A router machine's base needs a floor on each side of its central ball screw. One shape should serve both sides, turned end for end: 120 a year.

Datum: machine centre line (x), mid-length (y), bench (z), in mm.
1. Outside, a rail bar: inner face x 250, underside z 10, 40 wide, with M4 threads at x 256.5, y 0 and ±205.
2. End walls at y ±305, each with an M4 screw at x 21.5, z 22.
3. On one side a 4 kg electronics drawer, x 35 to 245, slides in along y at z 10.
4. On the other, a cable chain's bracket takes M4 at (-90, ±8) and a cable clip M4 at (-144, -177).
5. The moving nut housing reaches x 28 and down to z 27.
6. Chips must fall out between the two floors. Keep 2 mm off the bench.

The load is a 4 kg drawer on a surface held along one side, so 1.5 mm aluminium 5052 is enough if the free edge is stiffened. I fold that edge up into a 21 mm lip at x 31. It clears the nut housing by 3 mm, guides the drawer with 2.5 mm of play, and leaves a 62 mm gap between the two floors for chips.

The other edge laps 13 mm under the rail bar and is screwed to it from below. That puts the top of the floor level with the bar's underside, at z 10.

At each end of the lip a tab, 15 mm wide, turns toward the centre line and carries an M4 clinch nut for the end wall's screw. The floor itself stops 4.5 mm short of the walls, with reliefs under the tabs. Both sides' holes are in every piece, so there is only one part to cut and stock.

The part in CadQuery (millimetres):

```python
"""Floor pan. The drawer slides in the right-hand pan; the other, turned end for end, carries the Y chain. Chips fall through between them.

Drawn as the right-hand pan (+x); z = 0 is its underside, 8.5 above the bench."""

import cadquery as cq

FRAME = 3  # rear panel
LIGHT = 1.5  # chain tray, floor pans and drawer
CLEAR = {3: 3.4, 4: 4.5, 5: 5.5, 6: 6.6, 8: 9}
CLINCH = {3: (4.2, 6.3, 1.5), 4: (5.4, 7.9, 2), 6: (8.7, 11, 4)}  # self-clinching nuts: hole, body, height
LENGTH = 685
END_Y = 72
REAR_Y = LENGTH - FRAME
RELIEF_PAST = 1.5
TUBE_LENGTH, TUBE_MID = REAR_Y - END_Y, (REAR_Y + END_Y) / 2
FOOT_H = 10
RAIL_BED_W = 40
RAIL_X = 270
BUFFER_H = 20
Y_RANGE = (-95, 345)
FOOT_Y = (END_Y + BUFFER_H - Y_RANGE[0], REAR_Y - BUFFER_H - Y_RANGE[1])  # cross member and the uprights' feet
CROSS_Y = sum(FOOT_Y) / 2
PAN_X, PAN_LIP, PAN_LAP = (31, RAIL_X - RAIL_BED_W / 2), 21, 13  # floor pans, from their lip to the rail beds, under which they lap
PAN_Z = FOOT_H - LIGHT
PAN_TAB, PAN_TAB_SCREW = (18.5, 15), (21.5, 22)
PAN_SCREW_X, PAN_SCREW_Y = PAN_X[1] + PAN_LAP / 2, (-205, 0, 205)  # from the middle of the rail beds
END_GROMMET = (-160, 31)
LOOM_CLIP = (16, 12, 1.4, 5.3, 16)
PAN_CLIP = (END_GROMMET[0] + LOOM_CLIP[4], 200)
CHAIN_AXIS = 10
CHAIN_R = 48
Y_CHAIN_MOVING = (-212, CROSS_Y)
Y_CHAIN_FIXED = (Y_CHAIN_MOVING[0] + 2 * CHAIN_R, CROSS_Y + sum(Y_RANGE) / 2)  # in the middle of the travel
ANCHOR_FOOT = [(16, -8), (16, 8)]

FIXED_ANCHOR_SCREWS = [(Y_CHAIN_FIXED[0] + CHAIN_AXIS + x, Y_CHAIN_FIXED[1] + y) for x, y in ANCHOR_FOOT]
PAN_NUTS, PAN_SCREWS = [*FIXED_ANCHOR_SCREWS, PAN_CLIP], [(PAN_SCREW_X, y) for y in PAN_SCREW_Y]

(lip, bed), bend, end = PAN_X, 2 * LIGHT, TUBE_LENGTH / 2
low = PAN_LIP - PAN_TAB[1]
web = lip + LIGHT
tip = web - PAN_TAB[0]

# floor and lip, stopping short of the ends for the reliefs under the tabs
pan = (
    cq.Workplane("XZ")
    .moveTo(lip, PAN_LIP)
    .lineTo(lip, bend)
    .tangentArcPoint((bend, -bend))
    .lineTo(bed + PAN_LAP, 0)
    .lineTo(bed + PAN_LAP, LIGHT)
    .lineTo(lip + bend, LIGHT)
    .tangentArcPoint((-LIGHT, LIGHT))
    .lineTo(web, PAN_LIP)
    .close()
    .extrude(end - bend - RELIEF_PAST, both=True)
)

# upper part of the lip, with a tab folded outwards at each end
tabs = (
    cq.Workplane("XY")
    .workplane(offset=low)
    .moveTo(tip, -end)
    .lineTo(web - bend, -end)
    .tangentArcPoint((bend, bend))
    .lineTo(web, end - bend)
    .tangentArcPoint((-bend, bend))
    .lineTo(tip, end)
    .lineTo(tip, end - LIGHT)
    .lineTo(web - bend, end - LIGHT)
    .tangentArcPoint((LIGHT, -LIGHT))
    .lineTo(lip, bend - end)
    .tangentArcPoint((-LIGHT, -LIGHT))
    .lineTo(tip, LIGHT - end)
    .close()
    .extrude(PAN_TAB[1])
    .edges("|Y and <X")
    .fillet(2)
)
pan = pan.union(tabs)

for points, d in ((PAN_SCREWS, CLEAR[4]), ([(-x, TUBE_MID - y) for x, y in PAN_NUTS], CLINCH[4][0])):
    pan = pan.cut(cq.Workplane("XY").pushPoints(points).circle(d / 2).extrude(PAN_LIP, both=True))

tab_holes = (
    cq.Workplane("XZ", origin=(PAN_TAB_SCREW[0], 0, PAN_TAB_SCREW[1] - PAN_Z))
    .circle(CLINCH[4][0] / 2)
    .extrude(TUBE_LENGTH, both=True)
)

result = pan.cut(tab_holes)
```
